This shaft carries both driven wheels of a toy car and turns them together. Distances are from the car's centre plane and hold on both sides. It runs dry in 4.9 mm holes of the frame, from 8.9 to 15.1 mm; 6.2 mm counterbores lead from there to the frame's faces at 8.1 and 15.9 mm. A pinion on one side and a bush on the other grip it from 16.1 to 23.9 mm, and the wheel hubs from 23.9 to 31.7 mm. Beyond the hub lies an open well that ends at the wheel's outer face, 38.7 mm out; nothing may stick out of it. All these pieces have the range's cross hole, 4.80 mm over the tips with 1.85 mm slots and pads that pinch a 4.75 mm axle. A child pushes them on. A hand pressing on the car puts up to 14 N on one wheel, 31.7 mm out. Stall torque is 9 N mm, top speed 900 rpm. We build 20,000 cars a year.

Bending decides this piece; 9 N mm of torque hardly counts. The wheel load acts 31.7 - 12 = 19.7 mm outside the middle of the bearing, so 14 N gives 276 N mm. A cross of 4.75 mm with 1.8 mm ribs has a section modulus of about 6.9 mm³, which makes 40 MPa. Acetal yields at about 60 MPa, and it runs dry in plastic holes, so it serves without a metal core.

It is moulded lying in the parting face, with the same section from end to end. Fillets of 0.4 mm between the ribs ease the corners where they meet.

The length is 71.6 mm. Each end reaches 35.8 mm, so it fills the whole hub and stops 2.9 mm inside the wheel's face. Both ends are rounded, which takes the tips down by 0.7 mm at the end face, so that a hub starts on easily from either side.

The model, in build123d:

```python
"""Rear axle."""

from build123d import *

PITCH = 8.0
PLAY = 0.1  # the round blank's radius exceeds the cross's by so much
CROSS_D, CROSS_RIB, CROSS_FILLET = 4.75, 1.8, 0.4
AXLE_END_R, AXLE_SHORT = 0.7, 0.4
REAR_AXLE_UNITS = 9
ABOVE = (Align.CENTER, Align.CENTER, Align.MIN)


def level(z):
    return Plane.XY.offset(z)


def cross(less=0.0):
    """Section of the standard cross axle, smaller by `less` across its tips and ribs."""
    with BuildSketch() as s:
        Rectangle(2 * CROSS_D, CROSS_RIB - less)
        Rectangle(CROSS_RIB - less, 2 * CROSS_D)
        fillet(s.vertices().sort_by_distance((0, 0, 0))[:4], CROSS_FILLET + less / 2)
        Circle((CROSS_D - less) / 2, mode=Mode.INTERSECT)
    return s.sketch


def cross_bar(z0, z1, round_ends):
    """A length of cross axle along z; the ends named in round_ends (0, -1) are rounded."""
    section = cross()
    with BuildPart() as p:
        with Locations((0, 0, z0)):
            Cylinder(CROSS_D / 2 + PLAY, z1 - z0, align=ABOVE)
        rims = p.edges().filter_by(GeomType.CIRCLE).sort_by(Axis.Z)
        fillet([rims[k] for k in round_ends], AXLE_END_R + PLAY)
        extrude(level(z0) * section, amount=z1 - z0, dir=(0, 0, 1), mode=Mode.INTERSECT)
    return p.part


units = REAR_AXLE_UNITS

half = (units * PITCH - AXLE_SHORT) / 2

result = cross_bar(-half, half, (0, -1))
```
